- A see-through pane for the side of a machine cabinet. It keeps chips and coolant out and lets the user look in.
- It lies against the inside of a 2 mm steel panel, on foam tape. The opening is 660 wide and 615 high, and its sill rises by 50 in the middle.
- From midway between the opening's lower corners, M5 studs stand at 0 and ±344 across, at heights −14, 307.5 and 629, but none in the centre. They reach 14 inside the panel. Their flange nuts are 7 high and 11.8 across.
- Brackets on the frame leave a space 680 high, from 33 below the sill, and 750 wide.
- The shop's temperature may move 30 °C either way.
- Two per cabinet, 80 a year.

Acrylic, tinted and laser cut, gives a clear pane with a clean edge and no tool. It is 6 thick: with the 7 mm nut that makes 13 of the stud's 14 mm, and leaves 1 for the squeezed tape.

The pane is 712 by 667, so it laps the opening by at least 26 all round. That puts the studs 12 from its edge and at least 14 from the opening, with room for tape and nut flange. Corners have a radius of 6.

Acrylic grows about 58 millionths per degree more than steel. From the middle to a corner stud that is 471 × 0.000058 × 30 = 0.8 mm. The eight holes are therefore 7 across on 5 mm studs, which gives 1 mm each way. The nuts are left snug, not tight, so that the pane can slide.

The part in build123d (millimetres):

```python
"""Window. The origin is 255 below the point midway between the opening's lower corners; y is up, and the face at z = 6 lies toward the panel."""

import math
from build123d import *

WINDOW, WINDOW_HUMP, WINDOW_LAP, PANE_T = (660, 255, 870), (170, 70, 50), 26, 6  # width, sill, head; the sill's hump: half widths, height
PANE_HOLE = 7
STUD_INSET = 12
STUD_X, STUD_LOW, STUD_HIGH = WINDOW[0] / 2 + WINDOW_LAP - STUD_INSET, WINDOW[1] - WINDOW_LAP + STUD_INSET, WINDOW[2] + WINDOW_LAP - STUD_INSET
WINDOW_STUDS = [Pos(i * STUD_X, STUD_LOW + j * (STUD_HIGH - STUD_LOW) / 2, 0) for i in (-1, 0, 1) for j in (0, 1, 2) if (i, j) != (0, 1)]


def outline(*corners):
    """A face from corners (x, y), or (x, y, radius) where one is rounded."""
    points, edges, ends = [Vector(c[0], c[1]) for c in corners], [], []
    for k, (corner, p) in enumerate(zip(corners, points)):
        radius = corner[2] if len(corner) > 2 else 0
        a, b = (points[k - 1] - p).normalized(), (points[(k + 1) % len(points)] - p).normalized()
        half = math.radians(a.get_angle(b)) / 2
        ends.append((p + a * radius / math.tan(half), p + b * radius / math.tan(half)))
        if radius:
            edges.append(Edge.make_three_point_arc(ends[k][0], p + (a + b).normalized() * (radius / math.sin(half) - radius), ends[k][1]))
    edges += [Edge.make_line(ends[k - 1][1], ends[k][0]) for k in range(len(ends)) if (ends[k - 1][1] - ends[k][0]).length > 1e-6]
    face = Face(Wire(edges))
    return face if face.normal_at().Z > 0 else -face


def disc(d, x=0, y=0):
    return Face(Wire.make_circle(d / 2, Plane((x, y, 0))))


def prism(face, z0, z1, place=Location(), draft=0, edge=0):
    """The face drawn from z0 to z1 of a place; it narrows by draft, and its far edge is rounded."""
    with BuildPart() as body:
        start = Pos(0, 0, z0) * face
        extrude(start if z1 > z0 else -start, amount=abs(z1 - z0), taper=draft)
        if edge:
            fillet(body.faces().sort_by(Axis.Z)[-1 if z1 > z0 else 0].edges(), edge)
    return place * body.part


def cut(*bodies):
    add(list(bodies), mode=Mode.SUBTRACT)


def discs(d, places):
    return [disc(d, at.position.X, at.position.Y) for at in places]


def flat_plate(sheet, t):
    face, openings = sheet
    add(prism(face, 0, t))
    if openings:
        cut(*[prism(opening, 0, t) for opening in openings])


def window_outline(lap=0):
    (width, sill, head), (foot, top, rise) = WINDOW, WINDOW_HUMP
    half = width / 2 + lap
    hump = [] if lap else [(-foot, sill, 10), (-top, sill + rise, 10), (top, sill + rise, 10), (foot, sill, 10)]
    return outline((-half, sill - lap, 6), *hump, (half, sill - lap, 6), (half, head + lap, 6), (-half, head + lap, 6))


def window_sheet():
    return window_outline(WINDOW_LAP), discs(PANE_HOLE, WINDOW_STUDS)


with BuildPart() as pane:
    flat_plate(window_sheet(), PANE_T)

result = pane.part
```
